Under one end of a small robot a flat member must carry a 2.3 kg battery, whose two pads, 85×38 mm, stand at (−92,±50), measured from the robot's middle with x along it. It hangs by M4 screws from six spacers at (−91,±125), (−151,±45) and (−196,±60), and holds M4 nuts for the plastic underbody at (−105,±138) and (−211,±56). A floor-sensor board stands over it on two M3 standoffs at (−175,±59) and looks down through a gap of at least 10×104 mm. Casters sweep 80 mm circles at (−170,±112), the charging socket fills everything beyond x −190 within y ±42, and a radio tag reader, 40×28 mm, sits at the middle: metal must stay 20 mm from it and form no closed ring round it. 1,200 a year, indoors.

The two caster circles leave a tee: a wide bar under the battery and a narrow stem between the casters. The bar runs from x −44 to −127 and 150 mm to each side. The stem is 140 mm wide and ends at x −220. That clears the casters by 2 to 3 mm and stays 24 mm from the reader. The plate lies wholly on one side of the reader, so it closes no ring.

The load is only 2.3 × 9.81 = 23 N over six spacers, so 3 mm 5052 sheet is ample. It is also thick enough for pressed-in nuts and standoffs, which leave the underside free for the plastic. Everything is one flat laser cut, then anodised.

A 90 mm wide notch at the stem's end gives way to the charging socket, and a 12 × 106 mm window opens the view for the sensors. All outside corners are R5.

The model, in FreeCAD:

```python
"""Battery plate."""

import FreeCAD as App
import Part
from FreeCAD import Vector

SKIRT_SCREWS = [(sx * x, sy * y) for sx in (1, -1) for x, y in ((105, 138), (211, 56)) for sy in (-1, 1)]
PLATE_T = 3
TEE_BAR = (44, 127)
TEE_STEM = (220, 70)
BATTERY_HALF = 150
FUNNEL_NOTCH = (188, 45)
BATTERY_SPACERS = [(x, s * y) for x, y in ((-91, 125), (-151, 45), (-196, 60)) for s in (-1, 1)]
CLEAR = {3: 3.4, 4: 4.5, 5: 5.5, 6: 6.6, 10: 10.5}  # clearance holes
CLINCH_HOLE = 5.4
STANDOFF_HOLE = 4.2
BOARDS = {
    "floor": ((24, 126), [(0, -59), (0, 59)]),
}
FLOOR_BOARD_X = 175
FLOOR_WINDOW = (12, 106)
SIDES = (-1, 1)
FLOOR_STANDOFFS = [(s * FLOOR_BOARD_X, v) for s in SIDES for _, v in BOARDS["floor"][1]]


def round_corners(solid, radius):
    """The solid with all its upright edges rounded."""
    return solid.makeFillet(radius, [e for e in solid.Edges if e.BoundBox.ZLength > PLATE_T / 2])


def tee_plate(end, half, spacers):
    """The plate at that end of the robot (-1 or 1 along x), with its floor board's window and all its holes."""
    (inner, outer), (tip, stem) = TEE_BAR, TEE_STEM
    side = [(inner, half), (outer, half), (outer, stem), (tip, stem), *([(tip, FUNNEL_NOTCH[1]), FUNNEL_NOTCH] if end < 0 else [])]
    corners = [Vector(end * x, end * s * y, 0) for s in SIDES for x, y in side[::-s]]
    outline = Part.Face(Part.makePolygon(corners + corners[:1]))
    plate = round_corners(outline.extrude(Vector(0, 0, PLATE_T)), 5)

    length, width = FLOOR_WINDOW
    window = Part.makeBox(length, width, PLATE_T, Vector(end * FLOOR_BOARD_X - length / 2, -width / 2, 0))
    cutters = [round_corners(window, 4)]
    for places, d in ((spacers, CLEAR[4]), (SKIRT_SCREWS, CLINCH_HOLE), (FLOOR_STANDOFFS, STANDOFF_HOLE)):
        cutters += [Part.makeCylinder(d / 2, PLATE_T, Vector(x, y, 0)) for x, y in places if x * end > 0]
    return plate.cut(cutters)


result = tee_plate(-1, BATTERY_HALF, BATTERY_SPACERS)
Part.show(result)
```
